- Foot of the jet stack in a diffusion pump. Oil boils under it, and the vapour may leave only upward through the jets. Condensed oil must get back in at the bottom.
- Heights are from the boiler floor's outer rim, on which it stands.
- Floor: plateau 76.2 mm across and 3 mm high, with six oil ways 6 mm wide, the first 30° from the foreline. Opposite the foreline an 8 mm key, 3 mm high, reaches 41.5 mm from the axis.
- Boiler wall: 84.9 mm inside.
- Lowest jet tube, 6061: shoulder 36 mm across at 50 mm height, spigot 31.8 mm.
- Splash baffle: 72 mm disc, pulled up by a rod; its upper edge needs a stop at 41.5 mm.
- Vapour 3 mbar above the outside; 80 mL of oil, 900 kg/m³, about 11 mm deep inside. A spring presses down with 14 N.
- 250 °C, under vacuum.
- 400 a year.

At 250 °C a gasket under the stack would be one more thing to age, so the returning oil makes the seal. Vapour pressure lifts the oil outside the bell by 300 / (900 × 9.81) = 34 mm. With 11 mm of oil inside, the ring stands about 45 mm high, and the bell is 50 mm tall.

The bell is 79 mm across outside, which leaves a 2.95 mm gap to the boiler wall. Below the bell's cone the ring holds only 760 mm² × 39 mm = 30 mL of the charge.

It is spun from 1 mm 5052 sheet, which is soft enough to form and can be welded to the 6061 tube. The inside bends have a 4 mm radius. A 45° cone joins side and top, and stops the splash baffle at its edge.

Six notches, 6 × 3 mm, meet the floor's oil ways and stay under the oil. One of 8.3 × 3.5 mm takes the key, which enters none of the others, so the stack faces the foreline.

The part in OpenSCAD (millimetres):

```openscad
// Jet base, drawn upside down: z = 0 is the inside of its top, and the rim that stands on the floor is at z = 49.

$fn = 180;

THIN = 1;
// oil ways in floor and jet base
CHANNELS = 6;
CHANNEL_W = 6;
CHANNEL_START = 30;
KEY_W = 8;
// the oil round this bell seals the vapour in
BASE_BORE = 77;
BASE_H = 50;
BASE_CONE = 10;
BASE_HOLE = 32;
BASE_BEND = 4;
NOTCH_H = 3;
KEY_NOTCH = 3.5;
KEY_PLAY = 0.3;

r = BASE_BORE / 2;
rim = BASE_H - THIN;

// Inside of the spun jet base, grown by wall; it runs on past the rim.
module bell(wall = 0) {
    offset(r = BASE_BEND + wall)
        offset(delta = -BASE_BEND)
            polygon([
                [0, 0],
                [r - BASE_CONE, 0],
                [r, BASE_CONE],
                [r, 2 * BASE_H],
                [0, 2 * BASE_H]
            ]);
}

module profile() {
    intersection() {
        difference() {
            bell(THIN);
            bell();
        }
        // from the hole outwards, up to the rim
        translate([BASE_HOLE / 2, -2 * THIN])
            square([BASE_BORE, rim + 2 * THIN]);
    }
}

difference() {
    rotate_extrude()
        profile();

    translate([0, 0, rim]) {
        for (i = [0 : CHANNELS - 1])
            rotate([0, 0, CHANNEL_START + i * 360 / CHANNELS])
                translate([r, 0, 0])
                    cube([4 * THIN, CHANNEL_W, 2 * NOTCH_H], center = true);

        translate([-r, 0, 0])
            cube([4 * THIN, KEY_W + KEY_PLAY, 2 * KEY_NOTCH], center = true);
    }
}
```
